- Closes an unused gauge port on a diving regulator. The diver takes it out to fit a pressure gauge.
- Port, measured inward from its flat face: a lead-in cone from 13.0 mm down to a 12.1 mm seal seat, which ends at 2.5 mm; then 7/16-20 UNF thread to 9.6 mm; bottom at 11.6 mm.
- Seal: O-ring 9.25 x 1.78 in that seat.
- The flat round the port is 18 mm wide.
- Pressure: 300 bar up to the O-ring, so 30 MPa × 115 mm² = 3.5 kN.
- Sea water outside; gas with up to 40% oxygen inside.
- Must come out with a common hexagon key and have no edges that catch on gear.
- Two per regulator: 10,000 a year.

At 10,000 a year a plain turned part suits: brass C360 on a bar lathe, with a broached socket and satin chrome against sea water.

- **Seal:** the 9.3 mm neck leaves a gap of (12.1 − 9.3) / 2 = 1.4 mm, which squeezes the 1.78 mm cord by 21%.
- **Thread:** the plug reaches 8 mm in, clear of the port's bottom. About 4.7 mm of full thread engages; 3.5 kN over some 76 mm² of thread shear area is about 45 MPa.
- **Head:** 14.5 mm across, enough to cover the 13 mm cone and bear on the flat beyond it. It stands 2.5 mm proud and slopes towards the middle, so little can catch.
- **Socket:** 4 mm across flats and 4 mm deep, with a countersink to guide the key. It ends inside the neck, where 2.3 mm of wall remains at its corners.

The part in CadQuery (millimetres):

```python
"""HP port plug."""

import math

import cadquery as cq

HP_THREAD = (11.11, 25.4 / 20)  # 7/16-20 UNF gauge port
GLAND = 2.5
HP_NECK = 9.3
HP_HEAD = 14.5
PLUG_LENGTH = 8
PLUG_SOCKET, PLUG_COUNTERSINK = (4, -1.5, 2.5), 5.2

d = HP_THREAD[0]
across_flats, socket_floor, top = PLUG_SOCKET

plug = (
    cq.Workplane("XZ")
    .polyline([
        (0, -PLUG_LENGTH),
        (d / 2 - 0.8, -PLUG_LENGTH),
        (d / 2, 0.8 - PLUG_LENGTH),
        (d / 2, -GLAND),
        (HP_NECK / 2, -GLAND),
        (HP_NECK / 2, 0),
        (HP_HEAD / 2, 0),
        (HP_HEAD / 2, 1.2),
        (5.6 / 2, top),
        (0, top),
    ])
    .close()
    .revolve(360, (0, 0), (0, 1))
)

countersink = (
    cq.Workplane("XZ")
    .polyline([(0, top), (PLUG_COUNTERSINK / 2, top), (0, top - PLUG_COUNTERSINK / 2)])
    .close()
    .revolve(360, (0, 0), (0, 1))
)

socket = (
    cq.Workplane("XY", origin=(0, 0, socket_floor))
    .polygon(6, across_flats / math.cos(math.pi / 6))
    .extrude(top - socket_floor)
)

result = plug.cut(countersink).cut(socket)
```
